Mount an encoder's code disc on the end of a motor shaft. The disc is polyester film, 26 mm across, 0.18 thick, with an 11 mm hole; its 1,000 lines lie on an 11 mm radius and may run out by 0.03 mm at most.

The shaft end is a ground stub, 7.99 js5, 9.5 mm long, with a flat 3.5 mm from the axis. The disc runs in the 1.8 mm slot of a sensor whose body begins 9.2 mm from the axis.

At assembly the disc is set to mid-slot by sliding it less than 0.5 mm either way along the stub, then locked from the side with a straight driver. It must hold through courier drops and at 85 °C. Speed is up to 1,800 rpm; the torque is next to nothing. Annual need: 20,000.

Run-out decides how this is made. The 8 H6 bore, the disc's seat and its pilot are turned in one chucking from aluminium 6061-T6, so the disc's seat runs true to the stub.

The body is 15 mm across, which leaves 1.7 mm to the sensor, and 7 mm long. Beyond it a pilot of 10.96 mm, 1.5 long, enters the disc's 11 mm hole. The close bore lets the hub slide along the stub for setting without tilting the disc.

The pilot only leads the disc on: its play of 0.04 mm would by itself let the lines run out by 0.04, over the 0.03 allowed. So the disc is glued to its seat, with an adhesive good for 85 °C, and its lines are centred to run out by 0.01 at most before the glue sets. For this the hub is clamped by its set screw on a 7.99 mm arbor with a flat like the stub's. The screw draws the hub aside by half the bore's play, up to 0.011 mm, and the arbor lets the centring take that out. A stub 0.003 larger or smaller than the arbor brings back 0.003 of run-out; that makes 0.013, and leaves 0.017 for the stub's own.

An M3 hole through one side, 4.3 mm from the front end, takes a set screw with a nylon patch, which keeps it from working loose. The wall there is 3.5 mm, enough for the thread. A screw 4 mm long on a flat 3.5 mm from the axis ends at 7.5 mm, practically flush with the hub, well short of the sensor at 9.2 mm.

The model, in CadQuery:

```python
"""Disc hub."""

import cadquery as cq

LEAD_IN = 0.3
STUB_D = 8
HUB_L = 8.5
HUB_D = 15
HUB_BODY_L = 7
SET_SCREW_Z = 4.3
DISC_ID = 11
DISC_PILOT_D = DISC_ID - 0.04
SET_SCREW = (3, 4)  # ISO 4026


r, bore, pilot = HUB_D / 2, STUB_D / 2, DISC_PILOT_D / 2
hub = (
    cq.Workplane("XZ")
    .polyline([
        (bore + LEAD_IN, 0),
        (r - LEAD_IN, 0),
        (r, LEAD_IN),
        (r, HUB_BODY_L),
        (pilot, HUB_BODY_L),
        (pilot, HUB_L - LEAD_IN),
        (pilot - LEAD_IN, HUB_L),
        (bore, HUB_L),
        (bore, LEAD_IN),
    ])
    .close()
    .revolve(360, (0, 0, 0), (0, 1, 0))
)
set_screw_hole = (
    cq.Workplane("YZ")
    .center(0, SET_SCREW_Z)
    .circle(SET_SCREW[0] / 2)
    .extrude(-HUB_D)
)

result = hub.cut(set_screw_hole)
```
